An antenna mast stands on top of a plastic-skinned underwater vehicle. The skin can't carry it, so this part ties the mast's foot to a bulkhead.

Take the bulkhead's front face and the hull's axis as datums. The foot is flat, 110 x 100 mm, at height 245 mm, its centre 70 mm ahead. Its four M6 screws come from above, 80 mm apart lengthwise and 76 mm across. The mast's plug, 27 mm in diameter, must pass down through the middle on its cable. The bulkhead has two M8 screws at height 230 mm, 20 mm to each side. The skin's inside radius is 260.5 mm.

People will grab the mast: allow 200 N in any direction at height 648 mm. Sea water, twelve a year.

A hand at the top has a lever of 648 - 230 = 418 mm, so the joint to the bulkhead sees 84 N m. That calls for a deep, plain block rather than a bent plate.

The block is 6061, 128 x 100 x 30 mm, milled and hard anodised. Pushed lengthwise, it pries on an edge 15 mm from the screws: 84/0.015 = 5.6 kN, or 2.8 kN on each M8, about 77 MPa. Pushed sideways, the screws 40 mm apart take 2.1 kN each in shear. Both are modest for stainless screws in 15 mm of thread.

The length carries the block 18 mm past the front pair of mast screws, which have 16 mm of thread. A 32 mm hole lets the plug through with 2.5 mm all round, so it can be mated in the open above the bracket and lowered with the mast.

CAD program (build123d, mm):

```python
"""Mast bracket. X runs ahead from the bulkhead's front face; Z = 0 is the top face, under the mast's foot, 245 mm above the hull's axis."""

import math
from collections import namedtuple
from build123d import *

MAST_X = 900
FOOT_SCREWS = (80, 76)
BULKHEAD_T = 20
MAST_BULKHEAD_X = 810
BRACKET, BRACKET_SCREW_Y = (128, 100, 30), 20
PITCHES = {2.5: 0.45, 3: 0.5, 4: 0.7, 5: 0.8, 6: 1, 8: 1.25, 10: 1.5, 12: 1.75}
HIGH = (Align.CENTER, Align.CENTER, Align.MAX)


def facing(point, way):
    return Location(Plane(point, z_dir=way))


def corners(size, z=0):
    return [Pos(i * size[0] / 2, j * size[1] / 2, z) for i in (-1, 1) for j in (-1, 1)]


def within(frames, places):
    return [frame * place for frame in frames for place in places]


def bevelled(points):
    """A third number on a corner is the size of its chamfer."""
    out = []
    for before, here, after in zip([points[-1], *points], points, [*points[1:], points[0]]):
        if len(here) == 2:
            out.append(here)
        else:
            for other in (before, after):
                share = here[2] / math.dist(here[:2], other[:2])
                out.append(tuple(a + (b - a) * share for a, b in zip(here[:2], other[:2])))
    return out


def half_section(points):
    """The (radius, z) outline of a round piece."""
    with BuildSketch(Plane.XZ) as sketch:
        Polygon(*bevelled(points), align=None)
    return sketch.sketch


Bore = namedtuple("Bore", "place d depth through tap pitch thread head sink ream", defaults=(False, 0, 0, 0, None, 0, False))


def cut_holes(piece, places, d, depth, **kind):
    """Cuts a hole at each place, along its -Z, and keeps the list of holes with the piece."""
    hole = Bore(None, d, depth, **kind)
    if not hasattr(piece, "holes"):
        piece.holes, piece.blank = [], piece.part
    piece.holes += [hole._replace(place=place) for place in places]
    r = d / 2
    if hole.head:
        mouth = [(hole.head[0] / 2, 1), (hole.head[0] / 2, -hole.head[1]), (max(r, hole.tap / 2), -hole.head[1])]
    elif hole.sink:
        mouth = [(hole.sink / 2, 2), (hole.sink / 2, 0), (r, r - hole.sink / 2)]
    else:
        mouth = [(max(r, hole.tap / 2), 1)]
    if hole.through:
        end = [(max(r, hole.tap / 2), -depth - 1), (0, -depth - 1)]
    else:
        end = [(hole.tap / 2, -hole.thread), (r, -hole.thread)] if hole.tap else []
        end += [(r, -depth), (0, -depth - 0.6 * r)]
    cutter = Solid.revolve(half_section([(0, mouth[0][1]), *mouth, *end]).face(), 360, Axis.Z)
    with Locations(*places):
        add(cutter, mode=Mode.SUBTRACT)


def tapped(piece, places, size, depth, through=False, pitch=None, head=None):
    pitch = pitch or PITCHES[size]
    core = round((size - pitch) * 20) / 20
    cut_holes(piece, places, core, depth if through else depth + 3 * pitch, through=through, tap=size, pitch=pitch, thread=depth, head=head)


def finished(piece):
    part = piece.part
    part.holes, part.blank = getattr(piece, "holes", []), getattr(piece, "blank", part)
    return part


BRACKET_MAST, BRACKET_WAY = Pos(MAST_X - MAST_BULKHEAD_X - BULKHEAD_T, 0, 0), 32

with BuildPart() as bracket:
    Box(*BRACKET, align=(Align.MIN, Align.CENTER, Align.MAX))
    with Locations(BRACKET_MAST):
        Cylinder(BRACKET_WAY / 2, BRACKET[2], align=HIGH, mode=Mode.SUBTRACT)  # the mast's plug is mated above it, and goes down through it
    tapped(bracket, [facing((0, s * BRACKET_SCREW_Y, -BRACKET[2] / 2), (-1, 0, 0)) for s in (-1, 1)], 8, 18)
    tapped(bracket, within([BRACKET_MAST], corners(FOOT_SCREWS)), 6, 16)

result = finished(bracket)
```
